- Frames the upper part of a window in a white steel cover, where a slanting box arm comes out.
- Datum: the window's middle.
- Cover: 1.5 mm sheet steel, powder coated, in two halves. The upper half ends 33.5 mm below the datum.
- Window: 142.6 mm wide, reaching 53 mm up, corner radius 3.
- The arm fills 134.6 × 100 mm of it and doesn't move in it.
- A 35 mm hand knob stands to the left, its edge 122 mm from the datum.
- Staff wipe and brush against this edge; there is no other load.
- 200 covers a year, no press tools.

A thin sheet edge round a hole is sharp and bends easily. Drawing up a rim would need a die, so I lay a flat frame on the sheet instead: laser-cut S235, welded on before the half is coated, so that paint covers the joint.

The inside follows the window exactly, which keeps the arm's clearance of 3 mm above. At the sides it is 4 mm at the sheet's face, but the arm slants, so on one side 2 mm are left at the strip's rounded front edge. The strip is 12 mm wide and 2.5 thick. With the sheet, that makes an edge of 4 mm where there were 1.5. Straight from the laser, the strip's front edges would be square, and so still sharp to a hand that wipes along them. I round them by 0.5 mm, at the two lower ends too, before the strip is welded on. It ends level with the sheet at the seam, so the upper half still lifts off by itself. At 83 mm from the middle, its outer edge leaves 39 mm to the knob for fingers.

The model, in build123d:

```python
"""Upper border. The window's middle, on the cover's outer face, is at x = 432.8, y = -265, z = 0; z points up, and -y out of the cover."""

import math
from functools import cache
from build123d import *

HG20 = dict(w=20, h=17.5, screw=5, sink=8.5, block_w=44, block_l=77.5, block_h=30, across=32, along=36, thread=6)
BEAM_W = 120
BEAM_BACK = -75
BEAM_FRONT = BEAM_BACK - BEAM_W
PAD_T = 3
SID_RAIL_Y = BEAM_FRONT - PAD_T
SLIDE_BACK = SID_RAIL_Y - HG20["block_h"]
SLIDE_T = 15
SLIDE_FRONT = SLIDE_BACK - SLIDE_T
SLEEVE_X = (82, 1080)
SLEEVE_FRONT = -265
SLEEVE_TOP = 95
SLEEVE_SEAM = -34
BORDER_W, BORDER_T = 12, 2.5
SUPPORT = 100
SUPPORT_ANGLE = 42
FLANGE_T = 10
ROOT_X, ROOT_Y = 422, SLIDE_FRONT - FLANGE_T
SUPPORT_HALF = SUPPORT / 2 / math.cos(math.radians(SUPPORT_ANGLE))
AXES = {"x": Vector(1, 0, 0), "y": Vector(0, 1, 0), "z": Vector(0, 0, 1)}
CUT = Mode.SUBTRACT


def plane(axis, at):
    """The sketch plane square to an axis: "x" has (y, z), "y" has (x, z), "z" has (x, y)."""
    return {"x": Plane.YZ.offset(at), "y": Plane.XZ.offset(-at), "z": Plane.XY.offset(at)}[axis]


def both(size, about=0):
    return (about - size, about + size)


def outline(points):
    """A polygon; a third number rounds that corner."""
    corners, spots = [Vector(p[0], p[1]) for p in points], []
    for k, corner in enumerate(corners):
        r = points[k][2] if len(points[k]) > 2 else 0
        back, on = ((corners[n % len(corners)] - corner).normalized() for n in (k - 1, k + 1))
        half = math.acos(max(-1, back.dot(on))) / 2
        arc = r and [corner + back * (r / math.tan(half)), corner + (back + on).normalized() * (r / math.sin(half) - r), corner + on * (r / math.tan(half))]
        spots.append(arc or [corner])
    edges = []
    for spot, after in zip(spots, spots[1:] + spots[:1]):
        edges += [Edge.make_three_point_arc(*spot)] if len(spot) == 3 else []
        edges += [Edge.make_line(spot[-1], after[0])] if (after[0] - spot[-1]).length > 1e-6 else []
    return Face(Wire(edges))


def oblong(us, vs, r=0):
    return outline([(us[0], vs[0], r), (us[1], vs[0], r), (us[1], vs[1], r), (us[0], vs[1], r)])


def pad(sketch, axis, a, b, mode=Mode.ADD):
    extrude(plane(axis, a) * sketch, amount=b - a, dir=AXES[axis], mode=mode)


def block(xs, ys, zs, mode=Mode.ADD):
    pad(oblong(xs, ys), "z", *zs, mode)


def support_window(grow=0):
    middle = ROOT_X + (ROOT_Y - SLEEVE_FRONT) * math.tan(math.radians(SUPPORT_ANGLE))
    return oblong(both(SUPPORT_HALF + 4 + grow, middle), both(SUPPORT / 2 + 3 + grow), 3)


@cache
def make_window_border(side):
    with BuildPart() as part:
        pad(support_window(BORDER_W), "y", SLEEVE_FRONT - BORDER_T, SLEEVE_FRONT)
        pad(support_window(), "y", SLEEVE_FRONT - BORDER_T, SLEEVE_FRONT, CUT)
        block(SLEEVE_X, (SLEEVE_FRONT - BORDER_T, SLEEVE_FRONT), (SLEEVE_SEAM + side * 0.5, -side * SLEEVE_TOP), CUT)
        fillet(part.faces().sort_by(Axis.Y)[0].edges(), 0.5)        # hands wipe along the front edges
    return part.part


result = make_window_border(1)
```
